Torque leaves a robot's wrist joint through this part: 28 N m at peak, from the gear's cup to the next link. Measure z from the joint's front seam. The link has a 74 mm register with its floor at z −2, ten M3 threads on a 66 mm circle from 18° on, and a 3 mm pin at 0° on the same circle. On the other side the bearing's inner ring, 44 mm across, seats at z 2.5. Ten M3 screws on a 22 mm circle, the first at 0°, come through cup and ring into this part. A cable tube of 15.04 mm is pressed into its middle. The fixed half of the bearing begins at z 5, and a felt wiper rubs on the rim. We need 6,000 a year in a damp, warm place.

The small screw circle decides the material. On 22 mm, 28 N m is 28 / 0.011 / 10 = 255 N per screw, which only friction under a well tightened M3 should carry. In C45 steel the threads, 4.5 mm or one and a half diameters long, take that tightening, and the 15 mm bore holds the pressed tube.

The disc is turned, 73.92 mm across and 6.5 mm thick, and ends at z 4.5, half a millimetre short of the fixed bearing ring. Nothing may stand above that, so the ten outer screws sink into counterbores 3.2 mm deep, with 3.3 mm of steel left under their heads. A recess 2 mm deep centres the bearing's inner ring. The pin hole goes right through and sets the link's angle. Blackening slows rust without upsetting the fits.

The part in FreeCAD (millimetres):

```python
"""Small output flange."""

import math
import FreeCAD as App
import Part
from FreeCAD import Vector

RECESS = 2  # a link's register for an output flange
PLAY, FLANGE_PLAY = 0.03, 0.08  # on diameter: the first widens the bearing's recess, the second comes off the flange's rim
LEAD_IN = 0.4
DOWEL_D = 3
CLEAR = {2: 2.4, 2.5: 2.9, 3: 3.4, 4: 4.5, 5: 5.5, 6: 6.6, 8: 9, 10: 11}
CAP_HEAD = {2: (3.8, 1.5), 2.5: (4.5, 2), 3: (5.5, 2.5), 4: (7, 3), 5: (8.5, 4), 6: (10, 5), 8: (13, 6)}  # ISO 4762: head, key


class Small:
    """The wrist's joints, J4 to J6. z runs from the front seam toward the gear."""

    # output flange and cable tube
    flange_d, flange_top, flange_circle, flange_m = 74, 4.5, 66, 3
    tube_d = 13
    # crossed roller bearing
    race_d = 44
    # strain wave gear of size 17
    boss_circle, boss_n, boss_m = 22, 10, 3


FLANGE_N = 10


def polar(r, angle):
    return r * math.cos(math.radians(angle)), r * math.sin(math.radians(angle))


def circle_of(d, n, start=0):
    return [polar(d / 2, start + 360 * k / n) for k in range(n)]


def chamfered(corners):
    """The points of an outline whose corners (u, v, size) are chamfered."""
    points = []
    for k, (u, v, *size) in enumerate(corners):
        if not size:
            points.append((u, v))
        for other in (corners[k - 1], corners[(k + 1) % len(corners)]) if size else ():
            share = size[0] / math.dist((u, v), other[:2])
            points.append((u + (other[0] - u) * share, v + (other[1] - v) * share))
    return points


def section(corners):
    """Half section (radius, z) of a round piece."""
    points = [Vector(r, 0, z) for r, z in chamfered(corners)]
    return Part.Face(Part.makePolygon(points + points[:1]))


def holes(z, at, d, depth, counterbore=()):  # counterbore: diameter, depth
    """Like holes in a face. Tapped ones have their major diameter d over the length of the thread."""
    cutters = []
    for x, y in at:
        cutter = Part.makeCylinder(d / 2, depth, Vector(x, y, z - depth))
        if counterbore:
            head_d, head_depth = counterbore
            cutter = cutter.fuse(Part.makeCylinder(head_d / 2, head_depth, Vector(x, y, z - head_depth)))
        cutters.append(cutter)
    return cutters


def flange_points(j):
    return circle_of(j.flange_circle, FLANGE_N, 180 / FLANGE_N)


def race_z(j):
    return j.flange_top - RECESS


def output_flange_section(j):
    r, race, seat = (j.flange_d - FLANGE_PLAY) / 2, (j.race_d + PLAY) / 2, j.tube_d / 2 + 1
    return [(seat, -RECESS, 0.3), (r, -RECESS, LEAD_IN), (r, j.flange_top, LEAD_IN), (race, j.flange_top, 0.3), (race, race_z(j)), (seat, race_z(j), 0.2)]


def boss_points(j):
    return circle_of(j.boss_circle, j.boss_n)


def output_flange_holes(j):
    t, m = j.flange_top + RECESS, j.flange_m
    return (holes(j.flange_top, flange_points(j), CLEAR[m], t + 0.3, counterbore=(CAP_HEAD[m][0] + 0.5, m + 0.2))
            + holes(race_z(j), boss_points(j), j.boss_m, j.flange_top + 0.3)
            + holes(j.flange_top, [(j.flange_circle / 2, 0)], DOWEL_D, t + 0.5))


j = Small

part = section(output_flange_section(j)).revolve(Vector(0, 0, 0), Vector(0, 0, 1), 360)
part = part.cut(output_flange_holes(j))

result = part.removeSplitter()
Part.show(result)
```
